The job: hold the bracket of two rope drives at a fixed distance behind the spine of a worn pack.

- Datum: x from the spine's middle, y up, z rearward from the spine's rear face.
- Spine: 40 mm wide, with T-slots for M5 nuts at x = ±10 and, at (0, 92), a Ø6.1 hole through a 1.6 mm wall into its hollow core.
- Bracket: its front face lies at z = 41, with M5 clearance holes at (±10, 12) and (±10, 92).
- Two actuators, Ø98, stand either side with their axes at (±56, 52) and fill most of the depth.
- Worst load: both ropes pull the bracket upward, 2800 N together, at z = 61.
- Mass counts, since it is carried on the back.
- Two a year.

The ropes pull along the T-slots, where nuts hold only by friction. A 6 mm dowel in the spine's hole therefore backs them up. Alone it would see 2800 / 28.3 = 99 MPa in shear, but press on the 1.6 mm wall with 2800 / (6 × 1.6) = 290 MPa, so the four screws must stay tight and share the load.

The pull acts 61 mm behind the spine and tips the bracket: 2800 × 0.061 = 171 Nm. Over the 80 mm between the screw rows that is 2.1 kN, or about 1.1 kN for each of two M5 screws.

The section follows the room. Two round-ended feet, 30 × 10 mm, surround the screw pairs and clear the actuators by 7 mm. Between them the actuators leave only 14 mm, so a 3 mm web joins the feet, with 6.5 mm fillets that a cutter can leave.

It is milled from 6061-T6, 41 mm long, with the same outline right through. The dowel hole is a press fit, 10.5 mm deep.

The part in CadQuery (millimetres):

```python
"""Drive block. Stands between the actuators; its dowel in the spine takes the ropes' pull along the slots"""

import cadquery as cq

CLEAR = {2.5: 2.9, 3: 3.4, 4: 4.5, 5: 5.5, 6: 6.6}
PRESS = 0.02
PROFILE_D = 20
SLOT_AT = 10
BRACKET_Z = 61
BLOCK_W, BLOCK_H, BLOCK_WEB = 30, 10, 3
BLOCK_Y, BLOCK_PIN, BLOCK_PIN_DEPTH = (12, 92), 6, 9

BLOCK_SCREWS = [(x, y) for y in BLOCK_Y for x in (SLOT_AT, -SLOT_AT)]
BLOCK_L = BRACKET_Z - PROFILE_D
BLOCK_PIN_AT = (0, BLOCK_Y[1])

web = (
    cq.Workplane("XY")
    .center(0, sum(BLOCK_Y) / 2)
    .rect(BLOCK_WEB, BLOCK_Y[1] - BLOCK_Y[0])
    .extrude(BLOCK_L)
)

spacer = (
    cq.Workplane("XY")
    .pushPoints([(0, y) for y in BLOCK_Y])
    .slot2D(BLOCK_W, BLOCK_H)
    .extrude(BLOCK_L)
    .union(web)
    .edges("|Z")
    .edges(cq.selectors.BoxSelector((-BLOCK_WEB, 0, 0), (BLOCK_WEB, 100, BLOCK_L)))
    .fillet(6.5)
)

screws = cq.Workplane("XY").pushPoints(BLOCK_SCREWS).circle(CLEAR[5] / 2).extrude(BLOCK_L)
pin = (
    cq.Workplane("XY")
    .pushPoints([BLOCK_PIN_AT])
    .circle((BLOCK_PIN - PRESS) / 2)
    .extrude(BLOCK_PIN_DEPTH + 1.5)
)

result = spacer.cut(screws).cut(pin)
```
